A link antenna has to stand beside each rear corner of a drone's frame, clear of the beam. Design what carries it.

From the frame's corner, x outboard and y aft in mm, the side beam runs forward and is 30 wide. Two M5 threads open in its underside at (0, -67) and (0, -83). The antenna stands upright at (50, -48), with its foot level with that underside. It has a round base of 30 mm, is 108 mm high, weighs 50 g and takes an M6 screw from below. A landing leg's foot fills the underside aft of y -12.

Allow 10 g of shaking in any direction, outdoors. The right side of the aircraft is the mirror image of the left. Each aircraft has one antenna a side, so 2,000 a year.

Everything lies in one plane, so a flat plate does the job: 6061-T6, 5 mm thick, laser-cut and anodised. With no bends or countersinks, the same piece turned over serves the other side.

It has two 5.5 mm holes under the beam and one 6.6 mm hole under the antenna. The outline widens round the antenna's base and ends at y -32, which leaves 20 mm to the leg's foot.

Strength doesn't set the thickness. At 10 g the antenna pulls with 4.9 N. Bending and toppling together give under 0.5 N m at the beam's edge, where the plate is about 32 mm wide, so the stress is below 5 MPa. All outer corners are rounded, because people handle the aircraft here.

CAD program (CadQuery, mm):

```python
"""Aerial bracket. Under the rear end of a side beam; origin at the frame's corner."""

import cadquery as cq

SIDE_SHOULDER = 58
SPIGOT_SCREWS = (9, 25)  # from the side beam's end to the two M5 threads in its underside
AERIAL_AT = (50, -48)
AERIAL_PLATE = 5

CLEAR = {2: 2.4, 3: 3.4, 4: 4.5, 5: 5.5, 6: 6.6, 8: 8.4}

x, y = AERIAL_AT
first, last = (-SIDE_SHOULDER - s for s in SPIGOT_SCREWS)

# corners (u, v, radius)
corners = [
    (-10, first + 8, 4),
    (-10, last - 9, 4),
    (14, last - 9, 10),
    (x + 16, y - 10, 10),
    (x + 16, y + 16, 12),
    (x - 14, y + 16, 10),
    (x - 26, first + 8, 8),
]

bracket = cq.Workplane("XY").polyline([(u, v) for u, v, r in corners]).close().extrude(AERIAL_PLATE)
for u, v, r in corners:
    bracket = bracket.edges(cq.selectors.NearestToPointSelector((u, v, AERIAL_PLATE / 2))).fillet(r)

bracket = (
    bracket.faces(">Z")
    .workplane(origin=(0, 0, 0))
    .pushPoints([(0, first), (0, last)])
    .hole(CLEAR[5])
    .faces(">Z")
    .workplane(origin=(0, 0, 0))
    .pushPoints([AERIAL_AT])
    .hole(CLEAR[6])
)

result = bracket
```
